- Holds the inner ends of two brush halves at the middle of a pool robot.
- Datum: brush axis at the robot's midplane; x across, y rearward, z up.
- Pin: 6 × 24 mm, knurled in its middle and fixed here. Both halves turn on it at 81 rpm.
- The halves' end faces are at x ±2.6. What lies between them isn't scrubbed, so keep it thin.
- Hood: 42 mm above the axis and 42.2 mm behind it, with a 41.5 mm radius between. Below the axis its rear wall leans back, to 42.5 mm at the chassis floor.
- Chassis floor behind the hood: underside at z −24.5, with pilots for 2.9 mm screws from below at x ±11, y 54.2.
- Pool floor: z −38.5. Leave 8 mm over it for debris, also under screw heads.
- Load: if the 7.5 kg robot is set down on an edge under its brush, half of 74 N comes up through the pin.
- Sandy, chlorinated water.
- One for each robot, 20,000 a year.

Only 5.2 mm lies between the brush halves, so the support is a blade 3.6 mm thick. A boss 14 mm across thickens it to 4.6 mm at the pin and leaves 0.3 mm to each half.

The 37 N from below would bend a long thin blade. So the blade fills the hood's section up to 0.3 mm under its top. After that small movement it bears on the hood, and the screws are relieved.

Behind the hood it turns into a foot 3 mm thick under the chassis floor. The foot's underside stays 11 mm above the pool floor, and the screws' heads 8.6 mm. Its two screw slots open sideways.

Acetal is tough, and brush ends may rub on it without harm. The part is injection moulded and parted in the blade's middle, so both halves draw along the pin and the side-opening slots need no slides. The pin's hole is 5.97 mm, for the knurl to bite.

CAD program (build123d, mm):

```python
"""Brush support. The blade between the brush halves, with its foot under the chassis floor.
Drawn in its place in the robot: z = 0 is the pool floor, and the brush axis lies at y -130.2, z 38.5."""

import math
from build123d import *

DRAFT = 0.6  # degrees
PIN_PRESS = 0.03
GAP = 0.3
WHEEL_Y, WHEEL_Z = 110, 69.5
MODULE = 2
RING_TEETH = 56
BRUSH_TEETH = 19
BRUSH_ANGLE = 237
BRUSH_Y = -WHEEL_Y + MODULE * (RING_TEETH - BRUSH_TEETH) / 2 * math.cos(math.radians(BRUSH_ANGLE))
BRUSH_Z = WHEEL_Z + MODULE * (RING_TEETH - BRUSH_TEETH) / 2 * math.sin(math.radians(BRUSH_ANGLE))
PIVOT_D = 6
SUPPORT_T = 4
SUPPORT_SCREWS = [(x, -76) for x in (-11, 11)]
FLOOR_Z = 14
HOOD_R = 42
ALONG_X = Plane.YZ  # sketch (y, z), heights are x
SIDES = (1, -1)


def rect(u0, u1, v0, v1, r=0):
    return [(u0, v0, r), (u1, v0, r), (u1, v1, r), (u0, v1, r)]


def outline(corners, inset=0.0, height=0.0):
    """A closed wire through corners (u, v, radius), its sides moved inward by inset."""
    points = [Vector(c[0], c[1], height) for c in corners]
    hand = math.copysign(1, sum(a.cross(b).Z for a, b in zip(points, points[1:] + points[:1])))
    turns = []
    for k, p in enumerate(points):
        a, b = (p - points[k - 1]).normalized(), (points[(k + 1) % len(points)] - p).normalized()
        p = p + Vector(0, 0, hand).cross(a + b) * (inset / (1 + a.dot(b)))
        r = corners[k][2] if len(corners[k]) > 2 else 0
        if r:
            r = max(r - math.copysign(1, a.cross(b).Z * hand) * inset, 0.3)
            half = math.acos(a.dot(b)) / 2
            turns.append((p - a * r * math.tan(half), p + (b - a).normalized() * (r / math.cos(half) - r), p + b * r * math.tan(half)))
        else:
            turns.append((p,))
    edges = []
    for turn, following in zip(turns, turns[1:] + turns[:1]):
        if len(turn) > 1:
            edges.append(Edge.make_three_point_arc(*turn))
        if (following[0] - turn[-1]).length > 1e-6:
            edges.append(Edge.make_line(turn[-1], following[0]))
    return Wire(edges)


def taper(height, draft=DRAFT):
    return abs(height) * math.tan(math.radians(draft))


def slab(corners, start, end, draft=DRAFT, inset=0.0, on=Plane.XY):
    """A prism over corners from height start to end; it narrows toward end by the draft."""
    first = outline(corners, inset, start)
    if not draft:
        return on * Solid.extrude(Face(first), (0, 0, end - start))
    return on * Solid.make_loft([first, outline(corners, inset + taper(end - start, draft), end)], ruled=True)


def rod(u, v, d, start, end, draft=0.0, on=Plane.XY):
    """A boss or hole of diameter d at height start; it narrows toward end by the draft."""
    foot = Plane(origin=(u, v, start), x_dir=(1, 0, 0), z_dir=(0, 0, math.copysign(1, end - start)))
    if not draft:
        return on * Solid.make_cylinder(d / 2, abs(end - start), foot)
    return on * Solid.make_cone(d / 2, d / 2 - taper(end - start, draft), abs(end - start), foot)


def pair(*shapes):
    """The shapes and their mirror images on the other side."""
    return [*shapes, *(s.mirror(Plane.YZ) for s in shapes)]


(x, y), back, top = SUPPORT_SCREWS[-1], BRUSH_Y + HOOD_R, BRUSH_Z + HOOD_R - GAP
blade = [(BRUSH_Y - 14, BRUSH_Z - 14, 12), (BRUSH_Y - 14, top, 3), (back - 0.7, top, HOOD_R - 1), (back, FLOOR_Z), (back + 3, FLOOR_Z - 1), (back + 3, FLOOR_Z - 3), (BRUSH_Y + 22, FLOOR_Z - 3, 10)]
with BuildPart() as support:
    add([slab(blade, 0, s * (SUPPORT_T / 2 - 0.2), 0, on=ALONG_X) for s in SIDES])
    add(rod(BRUSH_Y, BRUSH_Z, 14, -SUPPORT_T / 2 - 0.3, SUPPORT_T / 2 + 0.3, on=ALONG_X))
    add([slab(rect(back - 4, y + 7, FLOOR_Z - 3, FLOOR_Z), 0, s * (x + 6), 0.5, on=ALONG_X) for s in SIDES])
    add(pair(slab(rect(x - 1.65, x + 12, y - 1.65, y + 1.65, 1.6), 0, 20, 0)), mode=Mode.SUBTRACT)
    add(rod(BRUSH_Y, BRUSH_Z, PIVOT_D - PIN_PRESS, -5, 5, on=ALONG_X), mode=Mode.SUBTRACT)

result = support.part
```
